- Lies between a locking cam and the cast aluminium ear that the cam clamps, on a drone's folding arm.
- Datum: axis of the lock's 4 mm rod, where it crosses the ear's face. The rod swings in from the ear's free end.
- Ear: 24 mm wide at its free end, which is 6 mm from the datum. On the other side a socket wall rises 12.5 mm away. Two 3.1 mm holes through the ear lie 5 mm toward that wall, 17 mm apart. The ear's own slot for the rod is 8.4 mm wide and runs from the free end to 7 mm past the datum.
- Cam: hardened steel, 8.5 mm radius, 20 mm wide with a 5 mm gap for the rod. When shut it touches 1 mm outward of the datum.
- The cam's pin sits for a face 1.5 mm above the ear.
- Load: 1.9 kN, with sliding at each opening.
- If the rod goes slack, the shut cam must not slide off the free end.
- Wet, gritty, fertiliser. 120,000 a year.

The cam touches along 15 mm of line. With 1.9 kN on an 8.5 mm radius, the contact pressure is about 720 MPa steel on steel. On the bare cast aluminium the ear's wider slot would leave only 11.6 mm of line, so it would still see some 600 MPa and would dent. So the plate is 420 stainless, hardened to 50 HRC, which also resists rust better than plain steel.

It is a small shape with pegs on one face and a lip on the other. Metal injection moulding forms both at once, where a stamping would need pins added.

The body is 1.5 mm thick, 17 mm long and 22 mm wide, wider than the cam. A 5 mm slot, open at the free end, lets the rod in. The lip there stands 0.8 mm high. A shut cam can slide only about 1 mm before it meets the lip, so a slack rod stays in its slot.

Two tapered pegs, 3 mm long, locate the plate in the ear's holes, and glue holds it down. At 3.05 mm thick they would allow an error of only 0.05 mm in their spacing. Injection-moulded metal commonly varies by 0.5%, or 0.085 mm over 17 mm, so some plates would not go down onto the ear. The pegs are therefore 2.9 mm thick at the foot, which allows 0.2 mm; the rod has 0.5 mm on each side in its slot, so the looser fit does no harm.

CAD program (build123d, mm):

```python
"""Wear plate. Lies on the arm's cast ear, pegs down. A shut cam cannot pass its lip, so even a slack rod stays in the slot.

The origin is on the arm's axis, level with the ear's face. The rod's axis, the brief's datum, is at x = -42; the ear's free end lies toward -X, and Z points to the cam.
"""

import math
from build123d import *

DRAFT = 1.5
EAR_REACH = 48
LOCK_OFFSET = 42
WEAR_T, WEAR_W, WEAR_LIP, WEAR_PEG_HOLE = 1.5, 22, 0.8, 3.1  # hardened plate under the cam
WEAR_PEGS = [(5 - LOCK_OFFSET, y) for y in (-8.5, 8.5)]
LEVER_GAP = 5
UP = (Align.CENTER, Align.CENTER, Align.MIN)
CUT = Mode.SUBTRACT


def tan(angle):
    return math.tan(math.radians(angle))


def outline(points, plane=Plane.XY):
    """A closed outline through corners (x, y) or (x, y, radius)."""
    with BuildSketch(plane) as sketch:
        Polygon(*[p[:2] for p in points], align=None)
        for x, y, radius in (p for p in points if len(p) == 3):
            fillet(sketch.vertices().sort_by_distance((x, y, 0))[0], radius)
    return sketch.sketch


def half_section(*points):
    return outline(points, Plane.XZ)


def boss(d, height, draft=DRAFT, mode=Mode.ADD):
    """A drafted round, d across where it starts; a negative height points down."""
    Cone(d / 2, d / 2 - abs(height) * tan(draft), abs(height), align=UP, rotation=(180 * (height < 0), 0, 0), mode=mode)


tip, heel = -EAR_REACH - 1, 10 - LOCK_OFFSET
with BuildPart() as plate:
    extrude(half_section((tip, 0), (heel, 0), (heel, WEAR_T), (tip + 2, WEAR_T), (tip + 1.6, WEAR_T + WEAR_LIP), (tip + 0.9, WEAR_T + WEAR_LIP), (tip, WEAR_T)), WEAR_W / 2, both=True)
    with BuildSketch():
        with Locations((tip, 0)):
            SlotOverall(20, LEVER_GAP)
    extrude(amount=WEAR_T + WEAR_LIP, mode=CUT)
    with Locations(WEAR_PEGS):
        boss(WEAR_PEG_HOLE - 0.2, -3, 0.6)  # loose, for the moulding's error in their spacing

result = plate.part
```
